A toothed slide runs under a steel plate and works a breaker's toggle. I want the guide for its toothed edge. Work from the drive shaft's axis and the plate's underside.

The edge runs parallel to the travel, 35 mm from the axis. It is 6 mm thick, lies 0.3 to 6.3 mm below the plate and is 54 mm long. Its centre moves from +22.3 to -19.2 mm, and should be stopped there. Further in, the slide steps down at 29 mm from the axis, and that must stay clear.

The plate has 4.3 mm holes 40 mm from the axis, at -46, 0 and +46 along the travel. Its bent legs have their inner faces at ±54.

At worst the gear, meshing at 0, pushes the edge outward with 186 N. The slide is greaseless and indoors, near live parts, so the material must not feed a flame. We build 3,000 a year.

The edge needs a low-friction channel, end stops and screw points, which one moulding can combine. Flame-retardant PA6-GF30 runs dry on steel and suits injection moulding at this volume.

A rebate 6.6 mm high leaves 0.3 mm above and below the 6 mm edge. Its back stands 35.3 mm from the axis. A 3 mm lip underneath reaches in to 30.3 mm, so it carries the slide but misses the step at 29. The rebate is 95.5 mm long: 54 mm of slide plus 41.5 of travel. Its ends are therefore the stops.

Three bosses, 12 mm high, take tapping screws through the plate's holes. The middle one stands right behind the mesh, where the 186 N arrives. It halves the free span of the guide from 92 to 46 mm. A 3 mm rib, 11.5 deep, joins the bosses and stiffens the back without a thick section. The walls have 1° draft.

CAD program (build123d, mm):

```python
"""Rack guide. The origin is the middle screw hole at the plate's underside; the shaft's axis lies at y = +40."""

from math import radians
from build123d import *

SKIN = 3
QUARTER = 90
RESET = 8
SPARE = 5  # degrees that the gear can turn further at each end of the travel, for play and setting
GUIDE_X, GUIDE_Y, GUIDE_H, SLIDE_HALF = 46, 40, 12, 35
PLAY = 0.3
MODULE = 2
TEETH = 22
GEAR_T = 4
PITCH_R = MODULE * TEETH / 2
OVERTRAVEL = PITCH_R * radians(RESET)
SLIDE_L = 54
SLIDE_T = 2
TRACK = SLIDE_L + PITCH_R * radians(QUARTER + RESET + 2 * SPARE)
RACK_REBATE = GEAR_T + SLIDE_T + 2 * PLAY
UNDER = (Align.CENTER, Align.CENTER, Align.MAX)
CUT = Mode.SUBTRACT


def level(z):
    return Plane.XY.offset(z)


def downward(z):
    return Plane((0, 0, z), x_dir=(1, 0, 0), z_dir=(0, 0, -1))


height = RACK_REBATE
screws = (-GUIDE_X, 0, GUIDE_X)
middle = OVERTRAVEL / 2

back = GUIDE_Y - SLIDE_HALF - PLAY
with BuildPart() as p:
    with BuildSketch(downward(0)), Locations((middle, -back - 1)):
        RectangleRounded(TRACK + 4.5, 8, 1)
    extrude(amount=height + SKIN, taper=1)
    for y, wide, deep in ((0.4, 7, SKIN), (-2.4, SKIN, GUIDE_H - 0.5)):  # flange and rib, from boss to boss
        with BuildSketch(downward(0)), Locations((0, y)):
            Rectangle(2 * GUIDE_X, wide)
        extrude(amount=deep, taper=1)
    with Locations(*[(x, 0) for x in screws]):
        Cone(4, 4.2, GUIDE_H, align=UNDER)
        Cone(1.65, 1.5, GUIDE_H, align=UNDER, mode=CUT)
    with BuildSketch(level(-height)), Locations((middle, back)):
        Rectangle(TRACK, 10, align=(Align.CENTER, Align.MIN))
    extrude(amount=height, taper=-1, mode=CUT)

result = p.part
```
